An adjusting screw in an air cylinder's cap must turn freely but never come out under pressure. This part is its upper stop.

Measured up from the floor of its seat in the cap:

- The seat is plain, 9.5 mm across, to 0.8 mm; from there to the surface at about 4.2 mm it is threaded M10 x 0.5.
- The screw's head, 7.0 mm across, must pass through and stay within reach of a key.
- The screw's brass collar, 8.3 mm across, must be caught at floor level.
- The collar may push up with 1.2 kN if a user forces the key; air alone adds about 80 N.
- It goes in from outside, after the screw, and must not turn out with it.

We need 20,000 a year.

The part is a threaded ring, 4 mm high, so that it ends just under the cap's surface. Its 7.5 mm bore clears the head by 0.25 mm a side and overlaps the collar by 0.4 mm. That overlap has an area of 9.9 mm², so a forced key presses on it with about 120 MPa. Steel takes this easily, and 11SMnPb30 turns and threads well in small sizes.

The thread cannot reach the seat's floor, because the hole is plain there. The ring therefore starts with a nose 9.4 mm across and 1.2 mm long, which enters the plain part and lets the ring seat fully.

A slot 1.5 mm wide and 0.6 mm deep across the top takes a forked driver. Locking compound on the thread keeps the ring still while the screw turns. The ring is blackened.

CAD program (build123d, mm):

```python
"""Needle ring. Screwed into the cap with locking compound, it stops the needle from being screwed right out."""

from math import radians, sin, tan
from build123d import *

RING_D = 10
RING_H = 4
RING_BORE = 7.5
RING_NOSE_D, RING_NOSE, RING_SLOT = 9.4, 1.2, (1.5, 0.6)  # its plain end, and the slot for its driver


def outline(corners, plane=Plane.XY):
    """A sketch through corners (u, v), or (u, v, radius) where they are rounded."""
    points, turns = [Vector(c[:2]) for c in corners], []
    for k, corner in enumerate(corners):
        here, radius = points[k], sum(corner[2:])
        back, ahead = (points[k - 1] - here).normalized(), (points[(k + 1) % len(points)] - here).normalized()
        half = radians(back.get_angle(ahead)) / 2
        bulge = (back + ahead).normalized() * radius * (1 / sin(half) - 1)
        turns.append([here + back * radius / tan(half), here + bulge, here + ahead * radius / tan(half)] if radius else [here])
    edges = [Edge.make_three_point_arc(*turn) for turn in turns if len(turn) == 3]
    edges += [Edge.make_line(turns[k - 1][-1], turn[0]) for k, turn in enumerate(turns)]
    face = Face(Wire(edges))
    return plane * (face if face.normal_at().Z > 0 else -face)


def half_section(corners):
    """The half section (radius, z) of a round piece."""
    return outline(corners, Plane.XZ)


r, bore, nose = RING_D / 2, RING_BORE / 2, RING_NOSE_D / 2
with BuildPart() as ring:
    revolve(half_section([(bore, 0), (nose, 0), (nose, RING_NOSE), (r, RING_NOSE + r - nose), (r, RING_H), (bore, RING_H)]), Axis.Z)
    with BuildSketch(Plane.XY.offset(RING_H)):
        Rectangle(RING_D + 2, RING_SLOT[0])
    extrude(amount=-RING_SLOT[1], mode=Mode.SUBTRACT)

result = ring.part
```
